Slung under a drone's hub, this piece carries a 1 kg flight pack, 145 × 50 × 35 mm, strapped flat beneath it. The pack's centre must be free to go anywhere from the craft's middle to 70 mm aft, to balance a payload in front. Two bars of the landing gear support the piece, 58 mm ahead of and behind the middle, each 9 mm thick with M2.5 nuts held 14 mm either side of the centre line. The payload's tray slides back until it meets the front bar's face, 62.5 mm ahead of the middle, and mustn't be stopped sooner. Hub nuts 39 mm either side need a driver from below. The plan is for 2,000 a year.

A pack strapped flat needs a smooth underside, so the screws are countersunk. An M2.5 head sinks 1.45 mm, and that sets the sheet: 2 mm phenolic laminate, routed with the underside up so that the countersinks are cut in the same set-up.

The plate starts flush with the front bar's face and runs to 104 mm aft, 166.5 mm in all, so a pack centred at 70 mm still has plate on both sides of its centre. It is 38 mm wide, well clear of the nut driver. Four windows, 24 × 30 mm, save mass and let straps through. With the pack fully aft, the strap in the last window carries about 7.4 N, 15 mm aft of that window's front edge. The two 7 mm strips there see 7.4 × 15 / 9.3 = 12 MPa.

CAD program (build123d, mm):

```python
"""Battery plate. Underside up. The flight pack is strapped flat under it, anywhere from the centre to 70 aft."""

from build123d import *

tray_sheet = 2
small_hole = 2.7
sink_d = 5.6  # takes the head of an ISO 10642 M2.5 flush
window_r = 3
leg_y, gear_thick = 58, 9
trap_x = 14
battery_width, battery_rear = 38, 104
battery_window, battery_window_y = (24, 30), (-35, 0, 35, 82)  # the pack's straps go round the plate or through these


def quarters(x, y):
    return [(x, y), (-x, y), (-x, -y), (x, -y)]


battery_screws = quarters(trap_x, leg_y)

nose = -leg_y - gear_thick / 2
with BuildPart() as plate:
    with BuildSketch():
        with Locations((0, (nose + battery_rear) / 2)):
            RectangleRounded(battery_width, battery_rear - nose, window_r)
        with Locations(*[(0, y) for y in battery_window_y]):
            RectangleRounded(*battery_window, window_r, mode=Mode.SUBTRACT)
    extrude(amount=tray_sheet)
    with Locations(*[(*p, tray_sheet) for p in battery_screws]):
        CounterSinkHole(small_hole / 2, sink_d / 2, counter_sink_angle=90)

result = plate.part
```
